- Holds a thyristor chip and its cathode disc together as one unit for assembly, and centres them in the stack.
- Datum: centre of the chip's underside.
- Chip: 42 mm across, 2 mm thick. Disc on top: 38 mm across, 1 mm thick. A copper strap lies on the disc, from z 3.
- Below: a copper pad, 42 mm across and 2.7 mm thick. Its strap leaves along x, to one side or both, up to 30 mm wide, and bends upwards near the pad's edge, from 20 mm off the axis round a 3 mm inside radius.
- Four plastic posts, 9 mm across, stand at ±19 x ±21 mm in one stack and at ±21 x ±19 mm in the other.
- In one of the two stacks this strap then stands upright, with its near face 23 mm from the axis. There the upper strap, 25 mm wide, bends down past one y side, from 21 mm off the axis and z 2.85, round a 3 mm inside radius.
- It must carry none of the clamping force.
- 125 °C, 1,600 V across the chip's edge, surrounded by silicone gel.
- 40,000 a year, two in each module.

A part that grips by stretching and lives at 125 °C beside high voltage suggests silicone rubber, compression moulded.

The bore is 41.8 mm round the chip and 37.8 mm round the disc, so each is held by 0.2 mm of stretch. The lip round the disc ends at z 2.7, 0.3 mm under the flat of the upper strap. Where that strap bends down past a y side, it comes closer, and the ring's flats make room for it.

A skirt reaches 1.5 mm below the chip and centres the copper pad. It is cut away 31 mm wide on both x sides, up to z 1.3, where the strap bends up.

Outside, the ring is a 47.4 mm circle trimmed to a 43.6 mm square. The four corners that remain stand between the posts with about 0.1 mm of play. The straps' bends set the distance between the flats. At 44.6 mm, the upper strap would bite 0.02 mm into the ring's top edge. The lower strap, still bending where it passes the flats, would be 0.05 mm from their lower edge, and the ring's stretch takes that up. 43.6 mm leaves over 0.3 mm to the lower strap's bend, about 0.1 mm to the upper one's, and a 0.9 mm wall beside the chip. Small chamfers at both ends lead the parts in.

CAD program (OpenSCAD, mm):

```openscad
// Locating ring. Grips chip and cathode disc as one capsule; its corners stand between the posts, its skirt centres the lower pad.

$fn = 192;

WIDE_PLAY = 0.5;
AC_LEG_W = 30;
CHIP_D = 42;
CHIP_T = 2;
CATHODE_D = 38;
RING_D = 47.4;
RING_W = 43.6;  // clears both straps' bends
RING_LIP = 0.7;
RING_GRIP = 0.2;
LEAD_IN = 0.3;
SKIRT_H = 1.5;
ARCH_H = 1.3;

eps = 0.01;

module outline(inset = 0) {
    intersection() {
        circle(d = RING_D - 2 * inset);
        square(RING_W - 2 * inset, center = true);
    }
}

module body() {
    height = SKIRT_H + CHIP_T + RING_LIP;
    hull() {
        translate([0, 0, -SKIRT_H])
            linear_extrude(height) outline(LEAD_IN);
        translate([0, 0, -SKIRT_H + LEAD_IN])
            linear_extrude(height - 2 * LEAD_IN) outline();
    }
}

module bore() {
    chip_r = (CHIP_D - RING_GRIP) / 2;
    cathode_r = (CATHODE_D - RING_GRIP) / 2;
    top = CHIP_T + RING_LIP;
    rotate_extrude()
        polygon([
            [0, -SKIRT_H - eps],
            [chip_r + LEAD_IN + eps, -SKIRT_H - eps],
            [chip_r, -SKIRT_H + LEAD_IN],
            [chip_r, CHIP_T],
            [cathode_r, CHIP_T],
            [cathode_r, top - LEAD_IN],
            [cathode_r + LEAD_IN + eps, top + eps],
            [0, top + eps]
        ]);
}

module arch() {
    width = AC_LEG_W + 2 * WIDE_PLAY;
    translate([-RING_D / 2, -width / 2, -SKIRT_H - eps])
        cube([RING_D, width, SKIRT_H + ARCH_H + eps]);
}

difference() {
    body();
    bore();
    arch();  // over the strap's bends
}
```
